Inside a robot's elbow, this wall steadies a fast hollow shaft and carries the motor that drives it by belt, with a peak pull of 36 N plus preload. Positions are left and up from the shaft, in mm. The shaft's bearing is 37 across and 7 wide, and its place along the shaft is set elsewhere. M4 seats in the elbow lie in front at (±44, -27) and (0, 49). The motor, 40 square, passes through at (0, -50.9), slides 1.5 up or down, and has M4 screws at (-26.5, -57.9), (-26.5, -43.9) and (26.5, -37.9); its leads pass on the left, below -43. A 15 mm harness passes at (40, 0). M3 screws hold a guide at ±(21.8, 18.3), a board at (-24, 32) and (8, 32), and a bracket at (37, 17.5) and (37, 26.5); an M4 earth screw goes at (31, -26). Yearly need: 1,500.

Everything here bolts to one plane, so the part is a flat plate. It is 8 mm thick, which covers the 7 mm bearing and gives the threads their length. I cut the outline from 6061-T6 by laser, then bore the seat and make all holes in one set-up on the mill, so that shaft and motor stay in line.

The seat is 37.03 mm and goes right through. Since the bearing's place along the shaft is set elsewhere, a shoulder would fight it; the ring is bonded where it comes to lie.

A slot 43 mm wide, open at the bottom, lets the motor in and leaves 0.9 mm above it at the top of its travel. The right leg runs down to -63 for two motor screws. The left leg stops at -43, so the leads can pass. A 27 mm high bay on the left clears the harness.

CAD program (CadQuery, mm):

```python
"""Bulkhead, drawn lying on its rear face: from the shaft's axis x runs left, y up and z forward, so UP in its cuts is toward the elbow's front."""

import math
import cadquery as cq


def centres(driver_teeth, driven_teeth, belt_teeth):
    """The distance between two pulleys at which their belt is taut."""
    span = BELT_PITCH * (belt_teeth - (driver_teeth + driven_teeth) / 2)
    step = BELT_PITCH * (driven_teeth - driver_teeth) / math.pi
    return (span + math.sqrt(span**2 - 2 * step**2)) / 4


LEAD_IN = 0.4
BOND = 0.03  # room for retaining compound round an outer ring
BELT_PITCH = 3
MOTOR_Y = -centres(28, 36, 66)
PLATE_HOLES = [(x, MOTOR_Y + y) for x, y in [(-26.5, -7), (-26.5, 7), (26.5, 13)]]
BULKHEAD_T = 8
BULKHEAD = [(-32, -63, 3), (-21.5, -63, 1), (-21.5, -28.5, 3), (21.5, -28.5, 3), (21.5, -43, 1), (32, -43, 3), (49, -33, 3), (49, -21, 3), (24, -15, 4), (24, 12, 4),
            (44, 12, 2), (44, 32, 2), (20, 41, 4), (6, 54, 3), (-6, 54, 3), (-31, 37, 4), (-26, -12, 6), (-49, -21, 3), (-49, -33, 3), (-32, -40, 3)]
BULKHEAD_SCREWS = [(44, -27), (-44, -27), (0, 49)]
BOARD_HOLES = [(-24, 32), (8, 32)]
BRACKET_HOLES = [(37, 17.5), (37, 26.5)]
EARTH = (31, -26)

# outline, (x, y, corner radius)
sheet = cq.Workplane("XY").polyline([(x, y) for x, y, _ in BULKHEAD]).close().extrude(BULKHEAD_T)
for x, y, r in BULKHEAD:
    sheet = sheet.edges("|Z").edges(cq.selectors.NearestToPointSelector((x, y, BULKHEAD_T / 2))).fillet(r)

# bearing seat
# right through: the reducer locates the J4 shaft, and the outer ring is bonded where it comes to lie
sheet = sheet.faces(">Z").workplane(origin=(0, 0, 0)).hole(37 + BOND)
sheet = sheet.faces(">Z").edges("%CIRCLE").edges(cq.selectors.RadiusNthSelector(-1)).chamfer(LEAD_IN)

# elbow screws
sheet = sheet.faces(">Z").workplane(origin=(0, 0, 0)).pushPoints(BULKHEAD_SCREWS).hole(4.5)

# motor plate and earth screws
sheet = sheet.faces(">Z").workplane(origin=(0, 0, 0)).pushPoints([*PLATE_HOLES, EARTH]).hole(4)

# board, bracket and guide screws
sheet = sheet.faces(">Z").workplane(origin=(0, 0, 0)).pushPoints(BOARD_HOLES + BRACKET_HOLES).hole(3)
sheet = sheet.faces(">Z").workplane(origin=(0, 0, 0)).polarArray(57 / 2, 40, 360, 2).hole(3)

result = sheet
```
